- Carries the plug and air connections at the back of a robot's base, and also holds the sheet cover over them.
- Datum: the casting's rear face, leaning 11 degrees toward the robot. x runs from its middle, y up the slope from its foot.
- The casting's window spans x ±124, y 52 to 168. Foam 2 mm thick when squeezed seals round it.
- Two size 24B housings, cut-out 112 × 35, at (-54, 138) and (-54, 82); their M4 screws at ±65, ±16.
- Two M12 air unions at (27, 148) and (27, 120).
- A battery board centred at (88, 108) on M3 standoffs at ±33, ±43; its cover's M4 screws at ±24, ±61; its lead passes at (70, 70).
- An earth lug on bare casting at (-70, 28) stays reachable.
- The cover is 300 mm wide inside; its level roof's underside is 203 mm above the slope's foot.
- Splashes; 300 a year.

One sheet can do both jobs if it is thick enough to thread. In 4 mm steel an M4 has 4 / 0.7 = 5.7 turns, so the sockets, the battery cover and the outer cover all screw straight into it without nuts behind. It is cut by laser and bent.

The panel is 299 mm wide over its flanges, and runs from 14 to 196 mm up the slope. At 300 mm it would fill the cover and leave no play for paint or for the spread of the bends, and the cover would jam as it slides on. At 299 mm there is 0.5 mm on each side, and the side screws then draw the cover in. Its sides are bent out into flanges 32 mm deep, which carry the cover's side screws. At the top a lip 200 mm wide is bent level, so that the roof lies flat on it and takes two more screws.

Six M6 screws, three above the window and three below, pull it onto the foam. A notch in the lower edge leaves the earth lug on bare metal. The board's standoffs are pressed into 4.2 mm holes.

CAD program (CadQuery, mm):

```python
"""Connector panel, drawn where it sits on the robot: z is up from the floor, and x runs back from the upright axis on which the robot turns. REAR_FACE is the brief's datum, with its x and y."""

import math
import cadquery as cq


def grid(xs, ys):
    return [(x, y) for x in xs for y in ys]


FOOT_HEIGHT = 6
REAR_HALF = 151
REAR_FOOT = 378
REAR_TOP = 210
REAR_SLOPE = 11
SLOPE = math.radians(REAR_SLOPE)
REAR_FACE = cq.Plane(origin=(REAR_FOOT, 0, FOOT_HEIGHT), xDir=(0, 1, 0), normal=(math.cos(SLOPE), 0, math.sin(SLOPE)))
SHEET = 2
PANEL = 4
FOAM_GAP = 2
PANEL_FRONT = FOAM_GAP + PANEL
PANEL_SCREWS = grid((-130, 0, 130), (28, 186))

BOX_HALF = REAR_HALF + 1
BOX_TOP = REAR_TOP + 1
BOX_INSIDE = BOX_HALF - SHEET
BOX_PLAY = 0.5  # on each side between panel and cover, for paint and the spread of the bends; the side screws cross it
BOX_SCREWS = [(367, 167), (392, 42)]
BOX_TOP_SCREWS = [(364, -70), (364, 70)]
MAIN_SOCKETS = [(-54, 138), (-54, 82)]
AIR_INLETS = [(27, 148), (27, 120)]
BATTERY_GROMMET = (70, 70)
BOARD_AT = (88, 108)
MAIN_SOCKET_SCREWS = [(x + u, y + v) for x, y in MAIN_SOCKETS for u, v in grid((-65, 65), (-16, 16))]
BOARD_SCREWS = [(BOARD_AT[0] + u, BOARD_AT[1] + v) for u, v in grid((-33, 33), (-43, 43))]
BATTERY_SCREWS = [(BOARD_AT[0] + u, BOARD_AT[1] + v) for u, v in grid((-24, 24), (-61, 61))]
EARTH_NOTCH = (-59, 19.5)


def rear_x(z, off):
    """Where the plane "off" behind the base's sloping face passes the height z."""
    return REAR_FOOT - (z - FOOT_HEIGHT) * math.tan(SLOPE) + off / math.cos(SLOPE)


back, lid, side = PANEL_FRONT - PANEL, BOX_TOP - SHEET, BOX_INSIDE - BOX_PLAY

# Panel with its two side flanges, in the frame of REAR_FACE
inside = (
    cq.Workplane("XY")
    .box(2 * (side - PANEL), 196 - 14, 34 - PANEL_FRONT, centered=(True, False, False))
    .edges("|Y and <Z")
    .fillet(PANEL)
    .translate((0, 14, PANEL_FRONT))
)
channel = (
    cq.Workplane("XY")
    .box(2 * side, 196 - 14, 34 - back, centered=(True, False, False))
    .edges("|Y and <Z")
    .fillet(2 * PANEL)
    .translate((0, 14, back))
    .cut(inside)
)

# Top flange, bent back under the lid
flange = (
    cq.Workplane("XZ")
    .polyline([
        (376, lid),
        (rear_x(lid, back), lid),
        (rear_x(180, back), 180),
        (rear_x(180, back) + PANEL * math.cos(SLOPE), 180 + PANEL * math.sin(SLOPE)),
        (rear_x(lid - PANEL, PANEL_FRONT), lid - PANEL),
        (376, lid - PANEL),
    ])
    .close()
    .extrude(100, both=True)
    .edges(cq.selectors.NearestToPointSelector((rear_x(lid, back), 0, lid)))
    .fillet(2 * PANEL)
    .edges(cq.selectors.NearestToPointSelector((rear_x(lid - PANEL, PANEL_FRONT), 0, lid - PANEL)))
    .fillet(PANEL)
)

part = cq.Workplane(obj=channel.val().moved(cq.Location(REAR_FACE))).union(flange)

# Openings and holes in the sloping face
socket = cq.Sketch().rect(112, 35).vertices().fillet(2)  # cut-out of size 24B housings, 112 x 35
notch = cq.Sketch().rect(42, 39).vertices().fillet(5)
part = (
    part.copyWorkplane(cq.Workplane(REAR_FACE).workplane(offset=PANEL_FRONT))
    .pushPoints(MAIN_SOCKETS)
    .placeSketch(socket)
    .cutBlind(-PANEL)
    .pushPoints([EARTH_NOTCH])
    .placeSketch(notch)
    .cutBlind(-PANEL)
    .pushPoints(PANEL_SCREWS)
    .circle(6.6 / 2)
    .cutBlind(-PANEL)
    .pushPoints(MAIN_SOCKET_SCREWS + BATTERY_SCREWS)
    .circle(4 / 2)
    .cutBlind(-PANEL)
    .pushPoints(BOARD_SCREWS)
    .circle(4.2 / 2)
    .cutBlind(-PANEL)
    .pushPoints(AIR_INLETS)
    .circle(12.2 / 2)
    .cutBlind(-PANEL)
    .pushPoints([BATTERY_GROMMET])
    .circle(12 / 2)
    .cutBlind(-PANEL)
)

# Threads for the screws of the cover
side_threads = cq.Workplane("XZ").pushPoints(BOX_SCREWS).circle(4 / 2).extrude(BOX_HALF, both=True)
top_threads = cq.Workplane("XY", origin=(0, 0, lid)).pushPoints(BOX_TOP_SCREWS).circle(4 / 2).extrude(-PANEL)

result = part.cut(side_threads).cut(top_threads)
```
